Both open sides of a surge protector's base need closing against fingers and leakage from 230 V parts, with insulating, self-extinguishing covers; the sides match by a half turn, and 400,000 covers are needed a year. Measured ahead of the rail's front and from mid-height, the recess is 1.5 mm deep, runs from 1.5 to 42.5 mm and 43.5 mm up and down, and leaves open a 45.3 mm high cartridge bay from 9 mm forward; 2 mm rivets with 3.2 mm heads run in 3.9 mm bores at 5, ±36.5 mm and 39.8, ±30.05 mm. Centred 7.5 mm below the recess's floor are 11.6 mm wide cages and 8 mm screw heads at ±37 mm and 7 mm straps at ±31 mm, all needing side guidance, and a neutral link 4.5 mm forward, whose 45° edge is 11.5 mm deep at mid-height, shallower above, and must stay within 1 mm.

Because the two sides match by a half turn, one cover serves both, and one mould makes all 400,000. It is injection moulded in glass-filled PA6, V0 grade: a 1.5 mm U-shaped plate that lies flush in the recess with 0.2 mm of play.

At each end a lip reaches 3.2 mm inwards beside the end wall. It lengthens the seam from the inside to the side face from 1.5 to 4.7 mm, so leakage has further to creep. Ribs 1.1 mm thick stop 0.2 mm short of cages, straps and screw heads and keep them in line.

A fin up to 18.5 mm long reaches in to the neutral link. Its end is cut at 45° to follow the link's edge with 0.2 mm of sideways play. With the opposite cover's fin it centres the link.

Four 3.7 mm pegs enter the bores and locate the cover. Counterbores 0.5 mm deep sink the 0.3 mm rivet heads below the surface.

The part in CadQuery (millimetres):

```python
"""Side cover. Lies flush inside the housing's rim; it laps the bay's walls, and its lips the end walls"""

from math import radians, tan
import cadquery as cq

DRAFT = 0.5
SLOPE = tan(radians(DRAFT))
SIDES = (-1, 1)
MODULE, HEIGHT, SHOULDER_R = 18, 90, 2.5
POLE_X, MID = MODULE / 2, HEIGHT / 2
SHOULDER_Y = -44
FLOOR_Y = -9
WALL = 1.5
RIB = 1.2
PAD = 1.1
COVER_X, END_Z = MODULE - WALL, MID - WALL
BAY_Z = 22.65
LAP_X = 13.3  # the covers' lips reach in to here: 6.3 of creepage from a cage to the outside
RIVETS = [(y, s * z) for y, z in ((-39.8, 30.05), (-5, 36.5)) for s in SIDES]
RIVET_D = 2
FLARE_D = 3.2
FLARE_X = 17.5
PEG_D = 3.7
SCREW_Z = 37
SHANK = 14
HEAD_D = 8
HEAD_H = 4
TONGUE_Y = -21.9
RISER_Z = 31
FOOT_Y = -5.7
STRAP_W = 7
STRAP_T = 1.2
TIP_Y = TONGUE_Y - STRAP_T / 2
CAGE_W = 11.6
CAGE_L = 9
CAGE_PAD_Y, STRAP_PAD_Y, HEAD_Y = (-33, -13), (-18, -13.5), TIP_Y - SHANK - HEAD_H / 2
CLIP_Z = 24.1
CLIP_W = 5.2
LINK_Y = FOOT_Y + STRAP_T
LINK_Z = CLIP_Z + CLIP_W - 0.4
LINK_KNEE = 9
LINK_EDGE = [(x + STRAP_W / 2, z) for x, z in ((-POLE_X, -LINK_Z), (-POLE_X, -LINK_KNEE - 1.5), (POLE_X, LINK_KNEE - 1.5), (POLE_X, LINK_Z))]
FIN_X, FIN_Z, FIN_PLAY = -2, 8.5, 0.2  # the covers' fins hold the link between them, and so its clip behind the slot


def drafted(centres, size_z, size_y, end):
    """Extrudes rectangles, centred on (z, y) points, from the cover's inner face to end, narrowing by the draft."""
    return (
        cq.Workplane("ZY", origin=(COVER_X, 0, 0))
        .pushPoints(centres)
        .rect(size_z, size_y)
        .extrude(COVER_X - end, taper=DRAFT)
    )


def base_outline(inset):
    """The U of the room inside the base's walls, from the side."""
    front, back, end = SHOULDER_Y + inset, -inset, MID - inset
    high = BAY_Z + (FLOOR_Y - front) * SLOPE
    return [
        (front, -end), (back, -end), (back, end), (front, end),
        (front, high), (FLOOR_Y, BAY_Z), (FLOOR_Y, -BAY_Z), (front, -high),
    ]


def side_pads():
    """Ribs that locate cages, straps and screw heads sideways"""
    y0, y1 = CAGE_PAD_Y
    cages = [(s * SCREW_Z, (y0 + y1) / 2) for s in SIDES]
    straps = [(s * RISER_Z, y) for y in STRAP_PAD_Y for s in SIDES]
    heads = [(s * SCREW_Z, HEAD_Y) for s in SIDES]
    return (
        drafted(cages, PAD, y1 - y0, POLE_X + CAGE_W / 2 + 0.2)
        .union(drafted(straps, 2, PAD, POLE_X + STRAP_W / 2 + 0.2))
        .union(drafted(heads, 2, PAD, POLE_X + HEAD_D / 2 + 0.2))
    )


plate = (
    cq.Workplane("YZ", origin=(COVER_X, 0, 0))
    .polyline(base_outline(WALL + 0.2))
    .close()
    .extrude(WALL)
    .edges("|X and <Y")
    .fillet(SHOULDER_R - WALL - 0.2)
    .edges("|X and >Y")
    .fillet(WALL / 2)
)

lip_z0, lip_z1 = SCREW_Z + CAGE_L / 2 + 0.2, END_Z - 0.2
lips = drafted(
    [(s * (lip_z0 + lip_z1) / 2, SHOULDER_Y / 2) for s in SIDES],
    lip_z1 - lip_z0,
    -SHOULDER_Y - 4 * WALL,
    LAP_X,
)

# the fin's edge follows the link's
link = (
    cq.Workplane("XZ", origin=(FIN_PLAY, 0, 0))
    .polyline(LINK_EDGE + [(-POLE_X, LINK_Z)])
    .close()
    .extrude(-FLOOR_Y)
)
fin = drafted([(0, LINK_Y)], 2 * FIN_Z, RIB, FIN_X).cut(link)

pegs = cq.Workplane("YZ", origin=(COVER_X, 0, 0)).pushPoints(RIVETS).circle(PEG_D / 2).extrude(-2.8)

cover = (
    plate.union(lips)
    .union(fin)
    .union(side_pads())
    .union(pegs)
    .copyWorkplane(cq.Workplane("YZ", origin=(MODULE, 0, 0)))
    .pushPoints(RIVETS)
    .cboreHole(RIVET_D + 0.1, FLARE_D + 0.4, MODULE - FLARE_X)
)

result = cover
```
